An M5 button-head screw, with a head 9.5 mm across and 10 mm long under it, has to hold a lever on a square shaft end. The lever's hub is 23 mm across and 4 mm thick, but its notched hole is 13.5 mm wide, so the head alone would drop in. The shaft's square ends 0.4 mm below the hub's top, and its M5 thread is 9 mm deep. This part closes the gap and passes on a clamping force of up to 3 kN. It lies open at the front, where hands pass; 1,500 a year.

A plain thick ring bridges the hole. At 20 mm across it overlaps the hub's metal by more than 3 mm all round and stays inside the 23 mm hub.

Thickness is a balance between stiffness and screw length. At 3 mm, shear round the screw's head is 3,000 / (π x 9.5 x 3) = 34 MPa, low for C45. Bending governs, because the head presses 2 mm inside the edge of the hole. The ring's section takes a moment of 3,000 x 2 / (2 x π) = 955 N mm, which gives 6 x 955 / (3² x 2.75 x ln(20 / 5.5)) = about 180 MPa at the bore. Normalised C45 yields at about 300 MPa, so the ring holds. The screw still has 10 - 3 - 0.4 = 6.6 mm in the thread, more than its diameter, and doesn't reach the bottom.

The bore is 5.5 mm, a free fit on M5. A 0.6 mm chamfer takes the sharp edge off the outer rim, where a hand may touch it. The ring is turned and parted from bar.

CAD program (build123d, mm):

```python
"""Lever washer."""

from build123d import *

EDGE = 0.6
CAP_D, CAP_BORE, CAP_T = 20, 5.5, 3
UP = (Align.CENTER, Align.CENTER, Align.MIN)


def rim(which):
    """The outer edge at the low (0) or high (-1) end of the round piece that is being built."""
    return edges().filter_by(GeomType.CIRCLE).group_by(Axis.Z)[which].sort_by(SortBy.RADIUS)[-1]


def make_ring(bore, outside, thickness):
    with BuildPart() as ring:
        Cylinder(outside / 2, thickness, align=UP)
        Hole(bore / 2)
    return ring.part


with BuildPart() as washer:
    add(make_ring(CAP_BORE, CAP_D, CAP_T))
    chamfer(rim(-1), EDGE)

result = washer.part
```
